Stiff power cables are laid into an open aluminium lug from the front, so the nut that carries the clamping screw has to slide out of the way and back. We need 160,000 of these nuts a year.

- The lug is a channel 18 mm wide and 30 mm long, with walls 9 mm thick. Its walls can be grooved to suit the nut, up to 3 mm deep.
- Heights from the lug's foot: the largest cable reaches 37.3 mm, and a plastic tether crosses at 51.7 mm.
- The screw is M12 x 1.5, tightened to 25 N m, and presses down on the cable. At a friction factor of 0.2 that is 25 / (0.2 x 0.012) = 10.4 kN, which pushes the nut up.
- This load must not spread the lug's walls.
- A crew slides the nut along the channel by hand, outdoors, after years in place.

The nut hangs in the lug by two tongues that run its full length. Their upper faces rise 0.5 mm toward the outside, so the screw's load hooks them into the grooves and draws the walls together. Level faces would let the walls spread.

Each tongue carries half of 10.4 kN. It is 4.2 mm high at its root and 28 mm long, so the shear is 5,200 / (4.2 x 28) = 44 N/mm², which 6061-T6 carries easily. The nut is 12 mm high, which gives the M12 thread one full diameter of engagement.

It measures 17.4 mm between the walls and 21.8 mm over the tongues. The 0.3 mm of play on each side keeps it sliding by hand.

The section is the same from end to end, so the nut is sawn from an extruded bar, drilled and tapped. Aluminium matches the lug, which avoids corrosion between the two, and both are free to expand alike. The nut is tinned.

The part in build123d (millimetres):

```python
"""Slide nut. Z points up, away from the lug's foot; z = 0 is the nut's underside, 39.5 above that foot."""

from build123d import *

LUG_L = 30
WAY_W = 18
NUT_H = 12
NUT_L = LUG_L - 2
NUT_PLAY = 0.3
TONGUE_W = 2.2
TONGUE_H = 4.2
SCREW_D = 12


def rounded(*corners):
    """Polygon from corners (x, y) or (x, y, radius)."""
    with BuildSketch() as shape:
        with BuildLine():
            Polyline([c[:2] for c in corners], close=True)
        make_face()
        for x, y, r in (c for c in corners if len(c) == 3):
            fillet(shape.vertices().sort_by_distance((x, y, 0))[0], r)
    return shape.sketch


def mirrored(half):
    """Both halves of a run of corners that is symmetric about x = 0."""
    return [*half, *[(-x, *rest) for x, *rest in reversed(half)]]


def nut_section():
    """The tongues rise outward, so that the screw's load draws the lug's walls together."""
    x = WAY_W / 2 - NUT_PLAY
    return rounded(*mirrored([(x + TONGUE_W, 0, 0.5), (x + TONGUE_W, TONGUE_H + 0.5, 0.3), (x, TONGUE_H, 0.5), (x, NUT_H, 1)]))


with BuildPart() as nut:
    with BuildSketch(Plane.XZ):
        add(nut_section())
    extrude(amount=NUT_L / 2, both=True)
    Hole(SCREW_D / 2)

result = nut.part
```
